Datum: middle of the cover's top, at its rear end.

- Encloses the moving parts in the front of a beam that runs between a patient's legs.
- Rests on a 10 mm wide spine, whose underside is 192 mm below the datum. M5 threads lie 25 and 180 mm forward; an M6 lifting ring screws in 80 mm forward.
- Front: a housing opening 111 mm wide, 228 mm forward. Rear: the next cover begins 0.5 mm behind the datum.
- Inside, a carriage sweeps 50 mm to each side, and reaches down to 191 mm below the datum.
- Its 22 mm shaft leaves sideways through a window whose front end is a 50 mm radius about a point 108 mm below the datum. The shaft's axis runs up to 23 mm forward. The cover must lift off past this shaft.
- Each window's frame takes M4 screws 33 mm forward, 60.5 down, and 56 forward, 123 down.
- Room: 64 mm to each side, where a moving pin passes; the walking surface is 202 mm below the top.
- Wiped daily. 40 a year.

A leg may brush this cover at every step, so it needs smooth, rounded corners more than strength. Aluminium sheet 2 mm thick is cut flat and rolled at its two upper corners to an 18 mm outside radius; at 40 a year that needs no press tool.

The channel is 110 mm wide. Its inner faces stand at 53 mm, and the nuts for the window's frame project 2 mm inward, which leaves 1 mm to the carriage. It is 229 mm long and 194 mm deep, ending 8 mm above the walking surface.

By themselves, the walls are too soft for that 1 mm. Each hangs from the spine by 50 mm of top; at the lower nuts, 123 mm down, a push of about 8 N bends it in by 1 mm (I = 229 × 2³ / 12 = 153 mm⁴, E = 70 000 N/mm²), and the carriage can catch a nut. So the spine's designer is asked for a steel strap 2 mm thick and 20 mm wide under the spine, 60 mm forward, with its ends turned up 10 mm inside the walls to hold them 106 mm apart. An M5 x 12 button screw, in a new thread 10 mm deep in the spine's underside, holds it there with a 1 mm washer between strap and spine, and it stays behind when the cover is lifted. The strap's top then lies 193 mm down, 2 mm below the carriage, and the screw's head ends 4 mm above the walking surface. Its ends stand 1 mm off the carriage, as the nuts do, and the cover's plain walls slip down over them. A push on one lower nut then bends only some 70 mm of the wall's length: 8 mm back to the window's edge, and about as far forward as the strap's hold lies below, 62 mm (I = 70 × 2³ / 12 = 47 mm⁴). Held there, 185 mm down, and taken as hinged at its top corner, the wall gives 1 mm at that nut under about 31 N (3 × 70 000 × 47 × 185 / (123² × 62²)). A harder push can still bring the nut onto the carriage. The window's frame stiffens that edge; by how much must be tried on the first unit, with the drive at rest, before a patient uses it. The unit must not run with this cover unless the strap is in place.

The underside is open. Below the window's centre, the last 20 mm of each wall is cut away to the lower edge, so the cover can rise past a shaft that stands at the datum or behind it. At the front of its stroke the shaft reaches 34 mm forward, 14 mm past the cut, so the drive must first be turned until both shafts stand behind the datum. Two 5.5 mm holes and one of 6.6 mm in the top meet the spine's threads. Four 5.4 mm holes in the walls take pressed-in M4 nuts.

The part in build123d (millimetres):

```python
"""Neck cover."""

from math import acos, cos, degrees, radians, sin, tan
from build123d import *

X = Vector(1, 0, 0)
Z = Vector(0, 0, 1)
CLEAR = {3: 3.4, 4: 4.5, 5: 5.5, 6: 6.6, 8: 9, 10: 11, 12: 13.5, 16: 17.5}
CLINCH_HOLE = 5.4
HOUSING_REAR = -430
NECK_W = 110
NECK_TOP = 532
NECK_LOW = 338
NECK_END = -200
NECK_R = 16
COVER_STRAP_YS, COVER_STRAP_SCREWS = (-188, -86), (-30, -12, 12, 30)
EYE_Y = -280
OVAL = ((-200, 424), 50, (225, 439), 65)  # the window that each carrier runs in
COVER_SCREW_YS = (-380, -225, -150, 100, 350)


def at(point, up=Z, along=None):
    """The place whose Z points along up, and whose X along along."""
    return Location(Plane(tuple(point), x_dir=along, z_dir=up))


def block(x0, x1, y0, y1, z0, z1, mode=Mode.ADD):
    with Locations(((x0 + x1) / 2, (y0 + y1) / 2, (z0 + z1) / 2)):
        Box(abs(x1 - x0), abs(y1 - y0), abs(z1 - z0), mode=mode)


def boss(d, length, points=((0, 0, 0),), way=Z, mode=Mode.ADD):
    with Locations(*[at(Vector(p), way) for p in points]):
        Cylinder(d / 2, length, align=(Align.CENTER, Align.CENTER, Align.MIN), mode=mode)


def drill(d, depth, points=((0, 0, 0),), way=Z):
    boss(d, depth, points, way, Mode.SUBTRACT)


def polar(r, angle, centre=(0, 0)):
    return (centre[0] + r * cos(radians(angle)), centre[1] + r * sin(radians(angle)))


def outline(points, plane=Plane.XY):
    """A closed sketch through corners (x, y) or (x, y, radius)."""
    arcs = []
    for before, corner, after in zip(points[-1:] + points[:-1], points, points[1:] + points[:1]):
        p, r = Vector(corner[:2]), corner[2] if len(corner) > 2 else 0
        a, b = (Vector(before[:2]) - p).normalized(), (Vector(after[:2]) - p).normalized()
        half = radians(a.get_angle(b)) / 2
        arcs.append((p + a * (r / tan(half)), p + (a + b).normalized() * (r / sin(half) - r), p + b * (r / tan(half))) if r else (p,))
    with BuildSketch(plane) as sketch:
        with BuildLine():
            for arc, following in zip(arcs, arcs[1:] + arcs[:1]):
                if len(arc) == 3:
                    ThreePointArc(*arc)
                if (following[0] - arc[-1]).length > 1e-4:
                    Line(arc[-1], following[0])
        make_face()
    return sketch.sketch


def folded(points, t, r, plane=Plane.XY):
    """The section of a bent sheet: points lie on one face, the thickness to their left, r is the inside radius."""
    ways = [(Vector(b[:2]) - Vector(a[:2])).normalized() for a, b in zip(points, points[1:])]
    near, far = [], []
    for k, point in enumerate(points):
        a, b = ways[max(k - 1, 0)], ways[min(k, len(ways) - 1)]
        mitre = Z.cross(a + b).normalized()
        other = Vector(point[:2]) + mitre * (t / mitre.dot(Z.cross(a)))
        inside, turn = point[2] if len(point) > 2 else r, a.cross(b).Z
        radii = (0, 0) if abs(turn) < 1e-6 else (inside + t, inside) if turn > 0 else (inside, inside + t)
        near.append((*point[:2], radii[0]))
        far.append((other.X, other.Y, radii[1]))
    return outline(near + far[::-1], plane)


def wrap(a, ra, b, rb, plane=Plane.XY):
    """The outline round two circles."""
    a, b = Vector(a), Vector(b)
    way = (b - a).normalized()
    lean = degrees(acos((ra - rb) / (b - a).length))
    up, down = way.rotate(Axis.Z, lean), way.rotate(Axis.Z, -lean)
    with BuildSketch(plane) as sketch:
        with BuildLine():
            Line(a + down * ra, b + down * rb)
            ThreePointArc(b + down * rb, b + way * rb, b + up * rb)
            Line(b + up * rb, a + up * ra)
            ThreePointArc(a + up * ra, a - way * ra, a + down * ra)
        make_face()
    return sketch.sketch


def oval(grow, plane):
    (front, r_front, rear, r_rear) = OVAL
    return wrap(front, r_front + grow, rear, r_rear + grow, plane)


OVAL_SCREWS = [polar(OVAL[1] + 8, a, OVAL[0]) for a in (125, 195)] + [(0, 497)] + [polar(OVAL[3] + 8, a, OVAL[2]) for a in (55, -10)]


def beam_cover(front, rear):
    """The channel over the spine, cut away behind the windows' frames."""
    half = NECK_W / 2
    with BuildPart() as cover:
        extrude(folded([(half, NECK_LOW), (half, NECK_TOP), (-half, NECK_TOP), (-half, NECK_LOW)], 2, NECK_R, Plane.XZ.offset(-rear)), rear - front)
        extrude(oval(0, Plane.YZ), NECK_W, both=True, mode=Mode.SUBTRACT)
        block(-half, half, OVAL[0][0] - 20, OVAL[2][0] + 20, NECK_LOW, OVAL[0][1], Mode.SUBTRACT)
        drill(CLINCH_HOLE, NECK_W, [(-half, y, z) for y, z in OVAL_SCREWS], X)
        drill(CLEAR[5], 2, [(0, y, NECK_TOP) for y in COVER_SCREW_YS], -Z)
        drill(CLEAR[6], 2, [(0, EYE_Y, NECK_TOP)], -Z)
        drill(CLINCH_HOLE, 2, [(x, y, NECK_TOP) for x in COVER_STRAP_SCREWS for y in COVER_STRAP_YS], -Z)
    return cover.part


with BuildPart() as cover:
    with Locations((0, -NECK_END, -NECK_TOP)):
        add(beam_cover(HOUSING_REAR + 1, NECK_END))

result = cover.part
```
